- Carries rotor, bearings and encoder of a 750 W servo motor, and drives the machine.
- Datum: the flange's mounting face; plus is toward the driven end.
- Driven hub: 19 h6, tip at +35, key 6 x 6 x 22 centred at +21, M6 end thread. The hub must stay clear of a pilot that ends at +3.
- Seal lip: 20 bore, between -2.5 and +2.5.
- Front bearing: bore 20, -5.5 to -19.5, with a 1.2 circlip before it.
- Rotor core and its end rings: bore 22, -29 to -88, pressed on from the rear. Two opposite tabs, 2.9 wide and 0.8 high, clock it.
- Rear bearing: bore 15, -95.5 to -106.5.
- Encoder hub: bore 8, -114 to -122.5, M4 screw, clocked by a flat.
- Loads: 390 N across at +21, 147 N inward, 7.16 N m, 4500 rpm.
- 30,000 a year.

Every seat is round and on one axis, so I turn it from C45 bar and grind the seats between centres, with 1 mm run-outs for the wheel at the shoulders.

The diameters step down from a 26 collar, which stops the core on one side and the front bearing on the other. Ahead of the bearing the seal runs on 19.95, so the bearing slips over it. A square shoulder at +4.5 keeps the hub 1.5 off the pilot.

The core's seat is 22.06, a press fit. Behind it the neck is 20, and the core's tabs, reaching in to radius 10.2, pass it with 0.2 to spare. Two opposite grooves 3 wide receive them and keep the balance.

The side load gives the rear bearing 148 N, and at the 19.41 run-out under the front bearing's rear edge a moment of 12 N m: 17 MPa. Peak torque puts 754 N on the key, about 21 MPa against the hub. The tail is 7.99, with a flat 3.3 from the axis.

CAD program (build123d, mm):

```python
"""Shaft."""

from math import radians, tan
from build123d import *

lead_in = 0.5
front_bearing = (20, 28.6, 47, 14)  # 6204: bore, inner ring, outside, width
front_bearing_x = -5.5  # its front face
rear_bearing = (15, 21.4, 35, 11)  # 6202
rear_bearing_x = -95.5
sheet, sheet_count = 0.5, 110
stack = sheet * sheet_count
stack_x = -31
core_bore = 22
ring_thick = 2
shaft_tip, shaft_d = 35, 18.99
shaft_step = 4.5  # a square shoulder, which keeps a hub clear of the pilot
key_wide, key_long, keyway_deep, key_x = 6, 22, 3.5, 21
keyway_wide = key_wide - 0.02  # P9
end_thread, end_drill = 15, 18
journal_grip, core_grip = 0.01, 0.06  # k6 journals; the pressed core and its brass rings stay tight when hot
clip_groove_d = 19
clip_groove_wide = 1.3
collar_d, neck_d, tail_neck_d, tail_d = 26, 20, 12, 7.99
track_d, track_lead = 19.95, (0.1, 0.3)  # under the oil seal, with its lead-in; the bearing slips over it
tail_neck_x, tail_x = -112.5, -122.5
relief_wide, relief_deep = 1, 0.3  # run-outs for the grinding wheel
groove_wide, groove_deep = 3, 1.3
tail_thread, tail_drill = 10, 12
tail_flat, tail_flat_long = 3.3, 5  # clocks the encoder's disc to the poles
tip_centre, tail_centre = 8, 5


def slope(high, degrees):
    return high * tan(radians(degrees))


def section(points):
    """Half a lengthwise section from (radius, z) points, to be revolved about Z."""
    with BuildSketch(Plane.XZ) as half:
        Polygon(*points, align=None)
        if half.sketch_local.faces()[0].normal_at().Z < 0:
            Polygon(*reversed(points), align=None, mode=Mode.REPLACE)
    return half.sketch


def annulus(z, outside, bore):
    with BuildSketch(Plane.XY.offset(z)) as ring:
        Circle(outside / 2)
        Circle(bore / 2, mode=Mode.SUBTRACT)
    return ring.sketch


plate_x = front_bearing_x - front_bearing[3]


def tapped_hole(d, pitch, thread, drill, z, way, point=118):
    """A blind hole along Z: the thread at its major diameter, the core hole beyond it, the drill's point."""
    core = (d - pitch) / 2
    with BuildPart() as hole:
        revolve(section([(0, z), (d / 2, z), (d / 2, z + way * thread), (core, z + way * thread), (core, z + way * drill), (0, z + way * (drill + slope(core, 90 - point / 2)))]), Axis.Z)
    return hole.part


core_x = stack_x + ring_thick
core_end = stack_x - stack - ring_thick
rear_journal_end = rear_bearing_x - rear_bearing[3] - 0.5
front_journal_r, rear_journal_r, core_seat_r = (front_bearing[0] + journal_grip) / 2, (rear_bearing[0] + journal_grip) / 2, (core_bore + core_grip) / 2
shaft_front = [
    (shaft_d / 2 - 1, shaft_tip), (shaft_d / 2, shaft_tip - 1), (shaft_d / 2, shaft_step), (track_d / 2 - track_lead[0], shaft_step), (track_d / 2, shaft_step - track_lead[1]),
    (track_d / 2, front_bearing_x + clip_groove_wide), (front_journal_r, front_bearing_x), (front_journal_r, plate_x), (collar_d / 2 - lead_in, plate_x), (collar_d / 2, plate_x - lead_in), (collar_d / 2, core_x),
]
shaft_rear = [
    (tail_d / 2 - lead_in, tail_x), (tail_d / 2, tail_x + lead_in), (tail_d / 2, tail_neck_x), (tail_neck_d / 2 - lead_in, tail_neck_x), (tail_neck_d / 2, tail_neck_x + lead_in),
    (tail_neck_d / 2, rear_journal_end), (rear_journal_r - lead_in, rear_journal_end), (rear_journal_r, rear_journal_end + lead_in), (rear_journal_r, rear_bearing_x),
    (neck_d / 2 - lead_in, rear_bearing_x), (neck_d / 2, rear_bearing_x + lead_in), (neck_d / 2, core_end - 1.5), (core_seat_r - lead_in, core_end - 1.5), (core_seat_r, core_end), (core_seat_r, core_x), (collar_d / 2, core_x),
]
reliefs = [(shaft_d / 2, shaft_step), (front_journal_r, plate_x), (core_seat_r, core_x - relief_wide), (rear_journal_r, rear_bearing_x - relief_wide), (tail_d / 2, tail_neck_x - relief_wide)]

with BuildPart() as shaft:
    revolve(section([(0, shaft_tip), *shaft_front, *shaft_rear[-2::-1], (0, tail_x)]), Axis.Z)
    extrude(annulus(front_bearing_x, collar_d, clip_groove_d), amount=clip_groove_wide, mode=Mode.SUBTRACT)
    for radius, z in reliefs:
        extrude(annulus(z, collar_d, 2 * (radius - relief_deep)), amount=relief_wide, mode=Mode.SUBTRACT)
    add(tapped_hole(6, 1, end_thread, end_drill, shaft_tip, -1), mode=Mode.SUBTRACT)
    add(tapped_hole(4, 0.7, tail_thread, tail_drill, tail_x, 1), mode=Mode.SUBTRACT)
    for z, way, d in ((shaft_tip, -1, tip_centre), (tail_x, 1, tail_centre)):  # 60 degree centres
        revolve(section([(0, z), (d / 2, z), (0, z + way * slope(d / 2, 60))]), Axis.Z, mode=Mode.SUBTRACT)
    with BuildSketch(Plane.YZ.offset(shaft_d / 2 - keyway_deep)):
        with Locations((0, key_x)):
            SlotOverall(key_long, keyway_wide, rotation=90)
    extrude(amount=key_wide, mode=Mode.SUBTRACT)
    for way in (1, -1):
        with BuildSketch(Plane.YZ.offset(way * (core_bore / 2 - groove_deep))):
            SlotCenterPoint((0, (stack_x + core_end - 3) / 2), (0, stack_x), groove_wide)
        extrude(amount=way * groove_wide, mode=Mode.SUBTRACT)
    with Locations((tail_flat, 0, tail_x)):
        Box(2, tail_d, tail_flat_long, align=(Align.MIN, Align.CENTER, Align.MIN), mode=Mode.SUBTRACT)

result = shaft.part
```
